I need the fixed end of a sprung stop that catches a rail cart's wheel on a test track. It stands on a 15 kg/m rail whose head is 43 mm wide, with its front face 90 mm from the rail's end. A polyurethane spring, 40 mm across and 98 mm long as fitted, pushes on that face, with its axis 21 mm above the rail head. An M12 × 180 bolt runs along the axis. Its head rests against the back of your part, and it must reach 20 mm or more into the moving chock beyond the spring. The bolt slides backward as the spring closes.

A loaded cart puts 150 J into the spring over 30 mm. The wheel's flange runs 6 mm inside the rail head and can come right up to it. The rail is carbon steel, much like C45, and is preheated to 250 °C for its welds. The track is used indoors. We need 120 a year.

If the spring's force rises evenly, 150 J in 30 mm peaks at 2 × 150 / 0.03 = 10 kN, 21 mm above the rail. That is 210 N m trying to tip the stop over.

A plain block of S235 flat bar, sawn and drilled, does the job once it is welded to the rail. The rail must be at 250 °C for this, or its steel can harden and crack beside the weld. It is 60 mm long. With a 3 mm weld throat along both sides, tipping gives about 58 MPa in the welds. The length also suits the bolt: 180 − 60 − 98 leaves 22 mm in the chock.

The block is 35 mm wide, so it stands 4 mm inside each edge of the rail head. That leaves room for the weld and keeps it clear of the flange. Its 40 mm height backs nearly the whole spring. The hole is 13.5 mm, 21 mm up, so the M12 bolt slides freely.

The part in CadQuery (millimetres):

```python
"""Wheel stop. Welded on the rail; the chock's bolt slides through it."""

import cadquery as cq

CLEAR = {3: 3.4, 4: 4.5, 5: 5.5, 6: 6.6, 8: 9, 10: 11, 12: 13.5, 16: 17.5}  # ISO 273 medium
STOP = (60, 35, 40)
STOP_AXIS = 21

stop = (
    cq.Workplane("XY")
    .box(*STOP, centered=(False, True, False))
    .translate((-STOP[0], 0, 0))
    .copyWorkplane(cq.Workplane("YZ", origin=(0, 0, STOP_AXIS)))
    .hole(CLEAR[12])
)

result = stop
```
